- Four of these per machine, 160 a year.
- Each holds an M12 × 40 hexagon screw that pushes a lever sideways to level an arm, and is then locked with a thin nut.
- The lug is welded upright on a flat steel cheek with a 5 mm fillet.
- The lever lies on the same cheek. It is 25 mm thick and 66 mm wide, and its edge stands 33 mm from the pin's centre line. It shifts up to 5.5 mm each way.
- The screw must meet the lever's edge squarely.
- Lock nut 18 mm across flats, turned with a ring spanner about 27 mm across.
- Load: up to 18 kN along the screw.

Two things fix the screw's height above the cheek. It must land on a lever edge only 25 mm deep, and the ring spanner, 13.5 mm in radius, must clear a 5 mm weld. At 19 mm both work.

That height costs bending. 18 kN × 19 mm on a root 40 mm wide and 15 mm thick gives 228 MPa, so I use S355 and widen the lug towards the cheek, from 26 to 40 mm. The 15 mm also gives the M12 thread more than its own diameter in length.

Its near face stands 44 mm from the pin's line, so the lever still has 5.5 mm of air to that face at the end of its shift, but the weld takes 5 mm of it. The lever swings on a pin 150 mm above the screw, so at the lug's lower corner, 20 mm below the screw, it shifts 6.2 mm and runs 0.2 mm into the weld. The lug must therefore be welded on 1 mm further out, at 45 mm: that leaves 0.8 mm there. At the far end of its shift the lever's edge then lies 17.5 mm from the lug. With 15 mm of lug and 6 mm of nut that takes 38.5 mm of screw, which leaves 1.5 mm under the head of a 40 mm one, but an M12 screw may have no full thread for about 5 mm there, and the nut would jam. The screw must therefore be an M12 × 45, which leaves 6.5 mm. The blank is laser cut, and the thread is tapped after welding.

CAD program (CadQuery, mm):

```python
"""Level lug. Its screw stands far enough off the cheek for the lock nut and a ring spanner to clear the 5 mm fillet weld.
Drawn lying flat: x = 0 on the cheek and x runs out from it, z runs along the screw."""

import cadquery as cq

LUG_T = 15
LUG_Y = 19
LUG_H = 34

lug = (
    cq.Workplane("XY")
    .polyline([(0, -20), (LUG_H, -13), (LUG_H, 13), (0, 20)])
    .close()
    .extrude(LUG_T)
    .edges("|Z")
    .edges(">X")
    .fillet(8)
    .faces(">Z")
    .workplane(origin=(LUG_Y, 0, 0))
    .hole(12)
)

result = lug
```
